- Last gear and output shaft of a servo, turning endlessly at up to 55 rpm. It carries 0.44 N m for long periods and 1.37 N m at stall.
- Z = 0 at the lower bearing's underside, on the shaft's axis.
- Lower bearing 6 x 10 x 3, Z 0 to 3: inner ring fixed on a post from below, outer ring free to slip on this part.
- Upper bearing, same size, Z 7.6 to 10.6: outer ring fixed, bore free to slip. Above it the cover's hole is 6.4.
- Driving pinion: module 0.6, 10 teeth, 20°, shift +0.4, axis 11.1 away, Z 0.3 to 5.0. Ratio 26 to 10.
- Neighbouring wheel on that axis: 15.06 across, Z 5.0 to 6.8.
- Case round this wheel: wall 8.7 from the shaft's axis; below the teeth a fixed lip reaches in to 7.9, its top at Z 0.
- Wheel hub: 25-tooth spline, 5.9 across, Z 12.2 to 16.1, with an M3 screw.
- Greased; 50,000 a year; low price matters.

At stall the teeth carry 1.37 / 0.0078 = 176 N. On a 4.3 mm face that makes about 260 MPa at the root, which free-cutting brass bears, and brass turns and hobs quickly. It will wear sooner than steel; the low price decides.

The 26-tooth wheel wraps round the lower bearing in a 10.02 mm pocket, which puts the bearing almost level with the teeth. About 2 mm of brass remains between pocket and tooth roots. A relief keeps the fixed inner ring from rubbing.

Above the wheel the shaft is 6.3 mm, which clears the neighbouring wheel by 0.42 mm. A 6.8 mm collar stops 0.2 mm short of the upper bearing, and a 5.99 mm journal slips into its bore.

The weakest section in torsion is the 5.2 mm neck round the M3 thread: 1,370 N mm / 24.5 mm³ = 56 MPa. The spline is chamfered at both ends.

The model, in build123d:

```python
"""Output gear. From the skirt at z = 0 to the spline."""

from collections import namedtuple
from math import acos, cos, pi, radians, sin, tan
from build123d import *

LEAD_IN, SMALL_LEAD_IN, EDGE_BREAK = 0.3, 0.2, 0.15
Gear = namedtuple("Gear", "module teeth shift backlash", defaults=(0,))
PRESSURE_ANGLE = 20
OUTPUT_WHEEL = Gear(0.6, 26, 0)
SPLINE_TEETH, SPLINE_D, SPLINE_ROOT_D, SPLINE_LAND = 25, 5.9, 5.4, 0.12  # 25T servo spline


def tip_d(gear):
    return gear.module * (gear.teeth + 2 + 2 * gear.shift)


def root_d(gear):
    return gear.module * (gear.teeth - 2.5 + 2 * gear.shift)


BEARING_BORE, BEARING_D, BEARING_WIDTH = 6, 10, 3  # MR106ZZ
RING_RELIEF = 0.3
POCKET_PLAY, JOURNAL_PLAY, OUTPUT_PLAY = 0.02, 0.01, 0.2
OUTPUT_Z, UPPER_BEARING_Z = 27.6, 35.2
SKIRT_D, SKIRT_HEIGHT, OUTPUT_FACE = 12, 0.3, 4.3
SHAFT_D, COLLAR_D, COLLAR = 6.3, 6.8, 0.2  # the shaft clears the neighbouring wheel; the collar above that stops OUTPUT_PLAY short of the upper bearing
SPLINE_FOOT, SPLINE_TOP, SPLINE_NECK_D = 39.8, 43.7, 5.2
HORN_THREAD, HORN_THREAD_DEPTH, HORN_DRILL, HORN_DRILL_DEPTH = 3, 6, 2.5, 7.5  # M3 for the horn screw
UP = (Align.CENTER, Align.CENTER, Align.MIN)


def level(z):
    return Plane.XY.offset(z)


def turned(*points):
    """A half section, as (diameter, height) points, to revolve about Z."""
    with BuildSketch(Plane.XZ) as section:
        Polygon(*[(d / 2, z) for d, z in points], align=None)
    return section.sketch


def toothed(gear, z):
    """An involute gear's outline at height z, with a tooth on +X."""
    angle = radians(PRESSURE_ANGLE)
    base, root, tip = gear.module * gear.teeth * cos(angle) / 2, root_d(gear) / 2, tip_d(gear) / 2

    def flank(r, side):
        roll = acos(min(base / r, 1))
        half = (pi / 2 + 2 * gear.shift * tan(angle) - gear.backlash / gear.module) / gear.teeth + tan(angle) - angle - tan(roll) + roll
        return r * cos(half), side * r * sin(half)

    start = max(base, root)
    radii = [start + (tip - start) * (k / 4) ** 1.5 for k in range(5)]
    with BuildSketch() as tooth:
        with BuildLine():
            for side in (-1, 1):
                Spline(*[flank(r, side) for r in radii])
            ThreePointArc(flank(tip, -1), (tip, 0), flank(tip, 1))
            Polyline(flank(start, 1), flank(root - gear.module / 4, 1), flank(root - gear.module / 4, -1), flank(start, -1))
        make_face()
    with BuildSketch(level(z)) as outline:
        Circle(root)
        with PolarLocations(0, gear.teeth):
            add(tooth.sketch)
    return outline.sketch


def socket(d, depth, lead_in):
    """A blind seat with a chamfered mouth, from z = 0 upward."""
    with BuildPart() as seat:
        revolve(turned((0, 0), (d + 2 * lead_in, 0), (d, lead_in), (d, depth), (0, depth)), Axis.Z)
    return seat.part


journal, pocket = BEARING_BORE - JOURNAL_PLAY, BEARING_D + POCKET_PLAY
shoulder, foot, top = UPPER_BEARING_Z - OUTPUT_PLAY - OUTPUT_Z, SPLINE_FOOT - OUTPUT_Z, SPLINE_TOP - OUTPUT_Z
neck = UPPER_BEARING_Z + BEARING_WIDTH + LEAD_IN - OUTPUT_Z
with BuildPart() as gear:
    # Spline, chamfered at both ends
    with BuildSketch(level(foot)):
        Circle(SPLINE_D / 2)
        with PolarLocations(SPLINE_ROOT_D / 2, SPLINE_TEETH):
            depth, half = (SPLINE_D - SPLINE_ROOT_D) / 2, (pi * SPLINE_D / SPLINE_TEETH - SPLINE_LAND) / 2
            Polygon((0, 0), (depth, -half), (depth, half), align=None, mode=Mode.SUBTRACT)
    extrude(amount=top - foot)
    ends, full = SPLINE_NECK_D, SPLINE_D + 2 * EDGE_BREAK
    rise = (full - ends) / 2
    revolve(turned((0, foot), (ends, foot), (full, foot + rise), (full, top - rise), (ends, top), (0, top)), Axis.Z, mode=Mode.INTERSECT)

    # Skirt, shaft, collar, journal and neck, and the wheel on them
    revolve(turned((0, 0), (SKIRT_D, 0), (SKIRT_D, SKIRT_HEIGHT), (SHAFT_D, SKIRT_HEIGHT), (SHAFT_D, shoulder - COLLAR - (COLLAR_D - SHAFT_D) / 2),
                   (COLLAR_D, shoulder - COLLAR), (COLLAR_D, shoulder), (journal, shoulder),
                   (journal, neck - (journal - SPLINE_NECK_D) / 2), (SPLINE_NECK_D, neck), (SPLINE_NECK_D, foot), (0, foot)), Axis.Z)
    extrude(toothed(OUTPUT_WHEEL, SKIRT_HEIGHT), OUTPUT_FACE)

    # The lower bearing's pocket, relieved over its inner ring, and the horn screw's thread
    add(socket(pocket, BEARING_WIDTH, LEAD_IN), mode=Mode.SUBTRACT)
    Cylinder(BEARING_D / 2 - 2 * LEAD_IN, BEARING_WIDTH + RING_RELIEF, align=UP, mode=Mode.SUBTRACT)
    point = HORN_DRILL / 2 / tan(radians(59))
    revolve(turned((0, top), (0, top - HORN_DRILL_DEPTH - point), (HORN_DRILL, top - HORN_DRILL_DEPTH), (HORN_DRILL, top - HORN_THREAD_DEPTH),
                   (HORN_THREAD, top - HORN_THREAD_DEPTH), (HORN_THREAD, top - SMALL_LEAD_IN), (HORN_THREAD + 2 * SMALL_LEAD_IN, top)), Axis.Z, mode=Mode.SUBTRACT)

result = gear.part
```
